In a drill-driven roof seam closer, an idler gear passes the drive from one roller shaft to the next. This part is the fixed axle on which that gear turns. Heights count from the floor of the gear room, up positive.

- Seat: a blind bore of 17.94 mm in the aluminium body, from 0 down to -14.7.
- Gear: 8.5 mm wide, from 0.5 to 9.0, on a shim and on a needle cage for an 18 mm shaft, 8 mm wide. The needles run directly on this part.
- The gear may rise by 0.1 to 0.3 mm, no more.
- A lid closes the room at 10.3.
- An 8 mm rod crosses the axis at -6.2 and must slide freely, or, in one of the three places, a fixed one ends there. Its direction has to be right when the part is fitted, because the bore is then out of sight.
- Side load at the gear's mid width: 2.9 kN when the rollers slip, 7 kN for a moment in a jam.
- Runs in grease. 1,200 a year.

Needles running directly on the pin need a hard, ground surface, so it is turned from 16MnCr5, case hardened and ground. One diameter, 17.98 mm, serves both ends: 0.04 mm of press in the 17.94 mm bore, and 0.02 mm of play for the needles.

The load acts 4.75 mm above the floor. In a jam that gives 7,000 N × 4.75 mm = 33 N·m, or about 58 MPa in the solid section. The cross hole leaves a weaker one, since the gear pushes along the rod: its section modulus is about 166 mm³, against 571 mm³ for the solid pin. Even if the bore gave no support above the hole's axis, 7,000 N × 10.95 mm = 77 N·m would give about 460 MPa there, and the core yields at about 600 MPa.

A head 25 mm across and 1 mm thick keeps the gear down. Its underside is at 9.2, which leaves the gear 0.2 mm of float, and its top is 0.1 mm under the lid.

The rod passes through a 9 mm cross hole, 8.5 mm above the foot. A small drilled hole in the head, 6 mm off centre and in line with the cross hole, shows its direction in the press. The foot is tapered over 1 mm so that it enters straight.

The part in build123d (millimetres):

```python
"""Idler pin. A tie rod passes through its foot, or the middle guide rod ends in it; the hole in its head clocks it in the press.
z = 0 is the pin's foot, 14.7 below the floor of the gear room."""

from math import radians, tan
from build123d import *

CLEAR = {3: 3.4, 4: 4.5, 5: 5.5, 6: 6.6, 8: 9.0}
POINT = 118  # drill point
LEAD = 0.5  # lead-in chamfer
SLIP = 0.02  # a located shaft is this much under its hole
NEEDLE_CAGE = (18, 22, 8)
THRUST_WASHER = (12, 26, 1)
UNDER = 27  # underside of the body above the roof
ROD_H = 10  # guide and tie rods above the underside
ROD_Z = UNDER + ROD_H
BODY_H = 26.5
BODY_TOP = UNDER + BODY_H
BODY_LIP = 1.5
END_FLOAT = 0.3  # a shaft can rise so far before its thrust washer meets the lid
GEAR_TOP = BODY_TOP - END_FLOAT - THRUST_WASHER[2]
IDLER_PIN_D, IDLER_HEAD_D, IDLER_HEAD, IDLER_FLOAT, IDLER_MARK = NEEDLE_CAGE[0] - SLIP, 25, 1, 0.2, (3, 6)  # the needles' play comes off the pin; its head lies under the lid
IDLER_PIN_Z = UNDER + BODY_LIP
UP = (0, 0, 1)
RIGHT = (1, 0, 0)


def at(x, y, z, way=UP, turn=0):
    """A place whose +Z points along way."""
    return Plane((x, y, z), x_dir=(0, 1, 0) if way[0] else (1, 0, 0), z_dir=way).location * Rot(0, 0, turn)


def face_of(points, plane=Plane.XY):
    with BuildSketch(plane) as sketch:
        with BuildLine():
            Polyline(*points, close=True)
        make_face()
    return sketch.sketch


def spun(outline):
    """A turned piece from its half section, (radius, z)."""
    with BuildPart() as piece:
        revolve(face_of(outline, Plane.XZ), Axis.Z)
    return piece.part


def point_of(d):
    return d / 2 / tan(radians(POINT / 2))


def cut(outline, places):
    """Takes a round cutter's half section, mouth at z = 0, out of the piece at each place."""
    with Locations(*places):
        add(spun(outline), mode=Mode.SUBTRACT)


def bore(d, depth, places, lead=0):
    cut([(0, 0), *([(d / 2 + lead, 0), (d / 2, -lead)] if lead else [(d / 2, 0)]), (d / 2, -depth), (0, -depth)], places)


IDLER_PIN_L = GEAR_TOP + IDLER_FLOAT - IDLER_PIN_Z
IDLER_PIN = [(0, 0), (IDLER_PIN_D / 2 - LEAD, 0), (IDLER_PIN_D / 2, 1), (IDLER_PIN_D / 2, IDLER_PIN_L), (IDLER_HEAD_D / 2, IDLER_PIN_L), (IDLER_HEAD_D / 2, IDLER_PIN_L + IDLER_HEAD), (0, IDLER_PIN_L + IDLER_HEAD)]

with BuildPart() as pin:
    add(spun(IDLER_PIN))
    bore(CLEAR[8], IDLER_PIN_D, [at(IDLER_PIN_D / 2, 0, ROD_Z - IDLER_PIN_Z, RIGHT)])
    cut([(0, 0), (IDLER_MARK[0] / 2, 0), (IDLER_MARK[0] / 2, -2), (0, -2 - point_of(IDLER_MARK[0]))], [at(IDLER_MARK[1], 0, IDLER_PIN_L + IDLER_HEAD)])

result = pin.part
```
